Design the gas pipe that links a gauge's adapter flange to a screwed vacuum port.

Datum: the flange's rear face; + is toward the port.

- Flange: a 14.1 mm socket, 3.5 mm deep, with a 12.2 mm opening at its floor. The joint is permanent and leak-tight.
- Union nut: stays on the pipe for good. 14.2 mm bore through a 4 mm end wall, 14 mm long overall, M20 x 1.5 internal thread. It pulls the pipe toward the port and must be able to slide at least 9 mm.
- Port: the bore takes a 10.5 mm pilot; a countersunk mouth receives a 9 x 2.5 O-ring, which must not drop off when the joint is open.
- A standard 12 mm spanner must be able to hold the pipe against 2 N m with the nut pushed forward.
- Gas passage at least 5 mm.
- Vacuum or 2 bar inside, unbaked.
- 3,000 a year.

Seen from the flange, the pipe is a shank, a collar and a nose, turned from one brass bar; only the spanner flats are milled.

The 14 mm shank fills the socket and guides the union nut. It runs 13.5 mm to the collar, so the nut's 4 mm wall can slide 9.5 mm. The flats, 11.9 mm across, lie from 1.5 to 8.5 mm, clear of the nut when it is forward.

The collar is 17 mm across: wide enough for the nut's shoulder to pull on, small enough to pass inside an M20 x 1.5 thread. It is 4.5 mm long and presses the O-ring into the port's mouth.

The 10.5 mm nose pilots in the port. A groove with a 9.4 mm root stretches the O-ring 4%, which only keeps it on; the collar's push makes the seal. The 6 mm bore passes the gas and leaves 1.7 mm of wall at the groove, the thinnest section.

CAD program (CadQuery, mm):

```python
"""Nipple."""

import cadquery as cq

KF_RECESS = 2.5
EDGE = 0.3  # broken edges of turned pieces
ADAPTER_T = 6
NIPPLE_BORE = 6
NOSE_D = 10.5
NOSE_L = 5.5
COLLAR_D = 17
SHANK_D, SHANK_L, COLLAR_L = 14, 13.5, 4.5
NOSE_GROOVE_D = 9.4
NOSE_GROOVE_W = 2.8
FLATS_AF, FLATS_Z, FLATS_L = 11.9, 1.5, 7  # for a 12 mm spanner (ISO 272), with the union nut slid forward
SPIGOT_L = ADAPTER_T - KF_RECESS

shank = cq.Workplane("XY").workplane(offset=-SPIGOT_L).circle(SHANK_D / 2).extrude(SPIGOT_L + SHANK_L)
collar = (
    cq.Workplane("XY")
    .workplane(offset=SHANK_L)
    .circle(COLLAR_D / 2)
    .extrude(COLLAR_L)
    .edges("%CIRCLE")
    .chamfer(EDGE)
)
nose = (
    cq.Workplane("XY")
    .workplane(offset=SHANK_L + COLLAR_L)
    .circle(NOSE_D / 2)
    .extrude(NOSE_L)
    .faces(">Z")
    .edges()
    .chamfer(EDGE)
)

# O-ring groove
groove = (
    cq.Workplane("XY")
    .workplane(offset=SHANK_L + COLLAR_L)
    .circle(NOSE_D / 2)
    .circle(NOSE_GROOVE_D / 2)
    .extrude(NOSE_GROOVE_W)
)

# flats for the spanner that keeps the pipe from turning
flats = (
    cq.Workplane("XY")
    .workplane(offset=FLATS_Z)
    .rect(2 * COLLAR_D, 2 * COLLAR_D)
    .rect(COLLAR_D, FLATS_AF)
    .extrude(FLATS_L)
)

nipple = (
    shank.union(collar)
    .union(nose)
    .cut(groove)
    .cut(flats)
    .faces(">Z")
    .workplane(origin=(0, 0, 0))
    .hole(NIPPLE_BORE)
)

result = nipple
```
